This is the beater of a toy drummer: it sits on the end of a rod and lands on a drum lid once a beat.

Datum: the rod's shoulder; distances run along the rod's axis, toward the hand.

- The rod ends in a round peg, 4.5 mm thick and 6 mm long, beyond a 5.6 mm shoulder.
- With the arm at rest, the drum's skin lies 5.3 mm below the rod's axis. The hand must touch it about 7 mm from the datum.
- The lid's rim stands 0.6 mm above the skin and passes under the hand at 2 to 4.2 mm. It must not be touched.
- The beat is light, under 0.1 N.
- Push on by hand, stay on in play, and pull off with less than 30 N.
- 200,000 a year, for children aged 8 and up.

A ball touches the skin at one point however it is turned on the rod, so the hand is a ball of 5.3 mm radius, centred 7 mm from the shoulder. A sleeve runs back from it to the shoulder, covering the peg. At 8.2 mm across it clears the lid's rim by about 0.5 mm.

It is moulded in ABS. A solid ball of 10.6 mm would sink as it cooled, so the bore runs 9.8 mm deep, well past the peg's end, and leaves 2.5 mm at the far side.

The bore needs draft, so it can't grip the peg along its length. It has 0.1 mm of clearance at the peg's end instead, and three small ribs there bite by 0.04 mm each. I expect about 20 N to pull it off, which a sample must confirm. The sleeve's end has a 0.3 mm round.

The part in build123d (millimetres):

```python
"""Hand. The origin is the ball's centre, and z runs back toward the rod, whose shoulder lies at z = 7."""

from functools import cache
from math import radians, tan
from build123d import *

def lean(height, angle=1):
    """What a drafted wall loses over its height."""
    return height * tan(radians(angle))


UP = (Align.CENTER, Align.CENTER, Align.MIN)
DOWN = (Align.CENTER, Align.CENTER, Align.MAX)
RIB_DRAFT = 0.8
PEG = 4.5
PEG_LENGTH = 6
GRIP_ROOM, GRIP_RIB, GRIP_LENGTH, CRUSH = 0.1, 0.8, 2, 0.04
LEAD_IN = 0.3
BALL, BALL_AT, SLEEVE, SLEEVE_END, BALL_BORE_DEPTH = 10.6, 9, 8.2, 16, 9.8


def post(diameter, height):
    """A drafted post that hangs from z = 0 and has that diameter at its tip."""
    with BuildPart() as part:
        Cone(diameter / 2, diameter / 2 + lean(height, RIB_DRAFT), height, align=DOWN)
    return part.part


def grip_ribs(across, length=GRIP_LENGTH):
    """Three ribs on z = 0, for the bore of a piece that is pushed on a peg of that size."""
    with BuildPart() as part:
        with PolarLocations((across + GRIP_RIB) / 2 - CRUSH, 3, 90):
            Cylinder(GRIP_RIB / 2, length, align=UP)
    return part.part


@cache
def make_hand():
    length = SLEEVE_END - BALL_AT
    with BuildPart() as part:
        Sphere(BALL / 2)
        Cone(SLEEVE / 2 + lean(length), SLEEVE / 2, length, align=UP)
        fillet(part.edges().sort_by(Axis.Z)[-1], LEAD_IN)
        # A drafted bore, whose ribs grip the end of the rod's peg
        floor = PEG + GRIP_ROOM - 2 * lean(BALL_BORE_DEPTH - PEG_LENGTH, RIB_DRAFT)
        with Locations((0, 0, length)):
            add(post(floor, BALL_BORE_DEPTH), mode=Mode.SUBTRACT)
        with Locations((0, 0, length - BALL_BORE_DEPTH)):
            add(grip_ribs(PEG, BALL_BORE_DEPTH - PEG_LENGTH + LEAD_IN + GRIP_LENGTH))
    return part.part


result = make_hand()
```
